- A sheet of a servo motor's rotor core, which carries the magnets and passes 6 N m to the shaft.
- Datum: axis and the middle of the shaft's key.
- Shaft: seat Ø25.07 h6; key 8 wide, its top 15.5 from the axis. A bonding compound needs 0.03 of play on the diameter.
- Magnets: two rows of eight, each 18 wide and 3.5 thick with a flat base. The base lies 24 from the axis, and each magnet must be located sideways.
- The second row is turned 7.5° from the first.
- Core: 36 long, half for each row.
- Sheets are stacked on pins for joining.
- 3,000 rpm, about 100 °C.
- 1,440,000 sheets a year.

Stamping from 0.5 mm M400-50A gives the flat magnet seats without any milling, and one progressive die can serve both rows.

- **Stagger:** the poles lie 3.75° off the keyway. Turn the sheet over and they lie 3.75° off the other way, so two packs of 36 make the 7.5° with a single keyway in the shaft.
- **Seats:** eight flats 24 mm from the axis and 18.2 mm wide. The Ø52.6 outline leaves a low ridge between neighbours, which locates the magnets sideways.
- **Bore Ø25.1:** gives the 0.03 mm that the compound needs.
- **Keyway:** 8.06 mm wide, its roof 0.3 mm above the key, so the key bears only on its sides.
- **Holes:** four of 5 mm at radius 18.5. They pilot the strip in the die and take the stacking pins.

The part in OpenSCAD (millimetres):

```openscad
// Rotor lamination. The poles lie half the stagger off the keyway, so a turned-over sheet gives the other row.

$fn = 192;

SHEET = 0.5;
POLES = 8;
STAGGER = 7.5;
CORE_D = 52.6;
CORE_FLAT = 24;
CORE_BORE = 25;
SHEET_BORE = 25.1;
CORE_HOLES = 4;
CORE_HOLE_D = 5;
CORE_HOLE_R = 18.5;
MAGNET_W = 18;
MAGNET_T = 3.5;
MAGNET_PLAY = 0.2;
CORE_KEY = [8, 7, 32];
HUB_KEYWAY = 3.3;
KEYWAY_PLAY = 0.06;

module rounded_square(size, r) {
    offset(r = r) offset(delta = -r) square(size, center = true);
}

module lamination() {
    keyway = [CORE_BORE / 2 + HUB_KEYWAY, CORE_KEY[0] + KEYWAY_PLAY];

    linear_extrude(height = SHEET)
        difference() {
            circle(d = CORE_D);
            for (i = [0 : POLES - 1])
                rotate(STAGGER / 2 + i * 360 / POLES)
                    translate([CORE_FLAT + MAGNET_T, 0])
                        square([2 * MAGNET_T, MAGNET_W + MAGNET_PLAY], center = true);
            circle(d = SHEET_BORE);
            translate([keyway[0] / 2, 0])
                rounded_square(keyway, 0.25);
            for (i = [0 : CORE_HOLES - 1])
                rotate(45 + i * 360 / CORE_HOLES)
                    translate([CORE_HOLE_R, 0])
                        circle(d = CORE_HOLE_D);
        }
}

lamination();
```
